A robot's drive wheel and rear castor share one rocking arm. Design the part that holds the arm's pivot and limits its swing.

- It fits into a corner formed by a floor plate, an upright side wall and a rear cross wall, all 3 mm steel. The side wall has a 26 mm hole round the pin's axis, for the pin's end and its circlip.
- Pin: 12 mm g6, parallel to the wheel axle, 20 mm above the floor plate and 21 mm ahead of the cross wall.
- Arm: 29 mm wide, 31 mm over its bush flanges, its mid-plane 20 mm from the side wall. Its boss has a 14 mm radius. It enters from the rear through an opening in the cross wall.
- Rubber buffers on the arm, centred 55 mm ahead of the pin and 17 mm across at their ends, end 10 mm below and 50 mm above the pin's axis. The swing must end at about 5.5° each way.
- Load on the pin: about 500 N, with shocks at door strips.
- 1,200 a year.

Rectangular steel tube does three jobs in one piece: it supports the pin on both sides, guides the arm and stops its swing. Two separate cheeks would need a spacer and extra stops.

The section is 40 by 80 mm with 4 mm walls. Inside it is 32 mm wide, which leaves 0.5 mm on each side of the bush flanges. The mill's tolerances can use that up: a tube 0.5 mm narrow with walls 10% thick is only 30.7 mm wide inside, and the flanges would jam. So each sawn piece must let a 31.5 mm gauge through before it is welded in. Its inner floor and roof lie 16 mm below and 56 mm above the pin, so each buffer has 6 mm to go. Its front edge, 63.5 mm ahead of the pin, touches first, and that gives the 5.5°. The arm's boss clears the floor by 2 mm.

The tube is sawn 90 mm long, enough to reach past the buffers. Its flat sides lie directly against floor and side wall for welding.

The 12 mm bore goes through both walls and is reamed in line after welding, because the heat would pull two finished holes apart. At 500 N the bearing pressure is 500 / (2 × 4 × 12) = 5 MPa.

The part in build123d (millimetres):

```python
"""Pivot bracket. A tube along y; the origin is the middle of its front end. It is welded into the corner of floor, side frame and cross member."""

from build123d import *

PIVOT_Y = 115
PIVOT_Z = 65
PIN_D = 12
BRACKET, BRACKET_Y = (40, 80, 4), 46  # the rectangular tube in which an arm rocks, and its front end
FRAME_T = 3
FLOOR_Z = 45
CROSS_Y = 139
UP = (0, 0, 1)
LEFT = (1, 0, 0)


def facing(way, *points):
    """Places at the points, their z along `way`."""
    return [Plane(p, z_dir=way).location for p in points]


def holes(points, d, depth, way=UP):
    with Locations(*facing(way, *points)):
        Hole(d / 2, depth)


BRACKET_L = CROSS_Y - FRAME_T - BRACKET_Y

w, h, t = BRACKET
with BuildPart() as bracket:
    with BuildSketch(Plane.XZ):
        RectangleRounded(w, h, 2 * t)
        RectangleRounded(w - 2 * t, h - 2 * t, t, mode=Mode.SUBTRACT)
    extrude(amount=-BRACKET_L)
    holes([(0, PIVOT_Y - BRACKET_Y, PIVOT_Z - FLOOR_Z - h / 2)], PIN_D, w, LEFT)

result = bracket.part
```
